Two horizontal rails, one 368 mm above the other, hang a wire feeder on the end of a cart. Each lies against two angle posts whose legs are 40 mm wide and 786 mm apart over their outsides; M8 bolts pass the posts 371 mm either side of the middle. The feeder has M8 bolts 72 mm either side of the middle, each in an insulating bush with a 12.5 mm neck, a 30 mm flange inside the rail and a 40 mm pad outside. These need a flat face. With wire the feeder weighs 27 kg, and it pulls the upper rail outward with 142 N. We build 400 rails a year.

The outward pull bends the rail between the posts: 71 N × 299 mm = 21 N m. A flat strip, 72 × 3 mm, would see 196 MPa. Two lips, 24 mm deep over the web, bring that down to about 24 MPa, so the rail is a channel, laser-cut from 3 mm S235 and bent.

The lips point into the cart and end 350 mm from the middle, 3 mm short of the posts. Beyond them the web runs on as a flat tongue, 56 mm high, which lies on the post.

Between its bends the web has 60 mm of flat, enough for the 40 mm pads. The bush holes are 13 mm, half a millimetre over the neck, which leaves room for powder coating. The post bolts pass upright slots of 36 × 9 mm.

The model, in CadQuery:

```python
"""Feeder rail."""

import cadquery as cq

CLEAR = {2.5: 2.9, 3: 3.4, 4: 4.5, 5: 5.5, 6: 6.6, 8: 9, 12: 14}
CART_W = 786
POST_W = 40
POST_BOLT = 22
SHEET = 3
CROSS_H = 72
CROSS_LIP = 24
CROSS_SLOT = 36
FEEDER_BOLT_Y = 72
FEEDER_BUSH_HOLE = 13

CROSS_END = POST_W + 3  # the lips end clear of the posts
CROSS_TONGUE = CROSS_H - 4 * SHEET - 4


def bent_block(x, width, length, height, radius):
    """Block from x along +x, centred in y and z, its two long edges at x rounded."""
    return (
        cq.Workplane("XY", origin=(x, 0, 0))
        .box(width, length, height, centered=(False, True, True))
        .edges("|Y and <X")
        .fillet(radius)
    )


def feeder_rail_holes():
    return (
        cq.Workplane("YZ")
        .rarray(CART_W - 2 * POST_BOLT, 1, 2, 1)
        .slot2D(CROSS_SLOT, CLEAR[8], 90)
        .extrude(-SHEET)
        .rarray(2 * FEEDER_BOLT_Y, 1, 2, 1)
        .circle(FEEDER_BUSH_HOLE / 2)
        .extrude(-SHEET)
    )


def make_feeder_rail():
    """Channel along y, its web against the posts at x = 0."""
    length = CART_W - 2 * CROSS_END
    channel = bent_block(-SHEET, CROSS_LIP, length, CROSS_H, 2 * SHEET).cut(
        bent_block(0, CROSS_LIP - SHEET, length, CROSS_H - 2 * SHEET, SHEET)
    )
    tongue = cq.Workplane("XY", origin=(-SHEET, 0, 0)).box(
        SHEET, CART_W, CROSS_TONGUE, centered=(False, True, True)
    )
    return channel.union(tongue).cut(feeder_rail_holes())


result = make_feeder_rail()
```
